- Brings the light of five charge lamps to five windows in the end cover of a drone's battery, and closes the windows against dust.
- Datum: the cover's outer face, at the middle window's centre; depths run inward.
- The wall is 1.6 mm thick. The windows are upright slots with round ends, 9 x 2.6 mm, 6.2 mm apart, and narrow slightly inward.
- The lamps stand on a board whose face is at depth 6.3 mm.
- Room behind the wall: moving buttons begin 15 mm to either side, and the board's posts 7 mm below the middle.
- Fitted from inside, and must stay put when the battery is dropped into a bag.
- One for each battery, 20,000 a year.

Five separate windows would mean five small parts to place, so I join them: five keys on one strip, moulded in clear polycarbonate in a polished tool.

The strip is 28.8 x 11 mm and 1.2 mm thick. It lies against the inside of the cover and is glued there, where it overlaps the windows by at least 0.7 mm. Its ends stay 0.6 mm clear of the buttons, and 3.5 mm remain behind it for the lamps.

Each key is 2.35 mm wide, which leaves about 0.1 mm a side in its window, so the keys place the strip without a jig. They stop 0.9 mm below the outer face, where they don't get scratched. One clear strip also lets some light stray to the next window. With the lamps straight behind their keys I accept that, and it should be looked at in the dark.

CAD program (FreeCAD, mm):

```python
"""Light pipe. Five clear keys on one strip. Its origin is in the cap's face."""

import math

import FreeCAD as App
import Part
from FreeCAD import Vector

WALL = 1.6
DRAFT = 1
GAUGE_YS, GAUGE_SLOT = (-12.4, -6.2, 0, 6.2, 12.4), (9, 2.6, 133.5)  # a window's length and width; the last number, its height above the ground in the drone, isn't used here


def drafted(centres, radius, root, tip, angle=DRAFT):
    """An outline that lies at the height root, drawn to the height tip; it narrows on the way."""
    inset = abs(tip - root) * math.tan(math.radians(angle))
    return Part.makeLoft([outline(centres, radius, root), outline(centres, radius - inset, tip)], True, True)


def outline(centres, radius, z):
    """Equal arcs around the centres, counterclockwise from +x, joined by straight lines."""
    turn = 360 / len(centres)
    arcs = [
        Part.makeCircle(radius, Vector(x, y, z), Vector(0, 0, 1), i * turn, (i + 1) * turn)
        for i, (x, y) in enumerate(centres)
    ]
    edges = []
    for arc, following in zip(arcs, arcs[1:] + arcs[:1]):
        edges += [arc, Part.makeLine(arc.Vertexes[-1].Point, following.Vertexes[0].Point)]
    return Part.Wire(edges)


def oblong(x0, x1, y0, y1, corner):
    """The centres of an oblong's rounded corners."""
    return [
        (x1 - corner, y1 - corner),
        (x0 + corner, y1 - corner),
        (x0 + corner, y0 + corner),
        (x1 - corner, y0 + corner),
    ]


length, width, _ = GAUGE_SLOT
strip = drafted(oblong(GAUGE_YS[0] - 2, GAUGE_YS[-1] + 2, -length / 2 - 1, length / 2 + 1, 1), 1, WALL, WALL + 1.2)
keys = [
    drafted([(y, (length - width) / 2), (y, (width - length) / 2)], (width - 0.25) / 2, WALL + 0.5, 0.9)
    for y in GAUGE_YS
]
pipe = strip.multiFuse(keys).removeSplitter()

result = pipe
Part.show(result)
```
